- Job: keep an oiled felt ring in place round a sliding guide rod, where it wipes the rod and feeds the bush behind it.
- Datum: the shoulder at the bottom of the guide bore's mouth, on the rod's axis.
- Mouth: 28 mm bore, running 6 mm from the shoulder to the body's outer face. The flat of the shoulder runs from 26 to 28 mm diameter.
- Felt: 25.8 mm outside, 19.6 mm hole, 3 mm thick. It lies against the bush, whose end is level with the shoulder.
- Rod: 20 mm, sliding 50 mm at up to 500 mm/s. It must not touch this part.
- Nothing may stand out of the mouth.
- Load: the felt's drag only.
- Environment: oil, dust and some moisture.
- Quantity: 10,000 a year.

The holder only has to resist the felt's drag, so it can stay in the bore by its own grip. I choose acetal, which stands oil and is springy enough for a press fit, and injection mould it at 10,000 a year.

The outside is 28.2 mm, so the 28 mm mouth squeezes it by 0.2 mm, or 0.7%. A 0.3 mm chamfer on the inner end leads it in.

A pocket 25.8 mm across and 3 mm deep takes the felt. It leaves a 1.2 mm wall round the felt and a 1.2 mm lip in front, so the section is even for moulding. The squeeze closes the lip's 20.8 mm hole by about 0.2 mm as well, to 20.6 mm, which clears the rod by 0.3 mm a side.

The total length is 4.2 mm. Seated on the shoulder, the holder lies 1.8 mm below the body's face.

The model, in CadQuery:

```python
"""Felt holder. z = 0 is the lip's outer face and z runs into the bore; the end at z = 4.2 seats on the shoulder."""

import cadquery as cq

EDGE = 0.3  # broken edges
GUIDE_MOUTH_D = 28
FELT_D = 25.8
FELT_T = 3
FELT_HOLDER_WALL, FELT_HOLDER_HOLE, FELT_HOLDER_PRESS = 1.2, 20.8, 0.2
FELT_HOLDER_L = FELT_HOLDER_WALL + FELT_T

outer = GUIDE_MOUTH_D + FELT_HOLDER_PRESS
result = (
    cq.Workplane("XY")
    .circle(outer / 2)
    .extrude(FELT_HOLDER_L)
    .faces(">Z")
    .edges()
    .chamfer(EDGE)
    .faces(">Z")
    .workplane(origin=(0, 0, FELT_HOLDER_L))
    .cboreHole(FELT_HOLDER_HOLE, FELT_D, FELT_T)
)
```
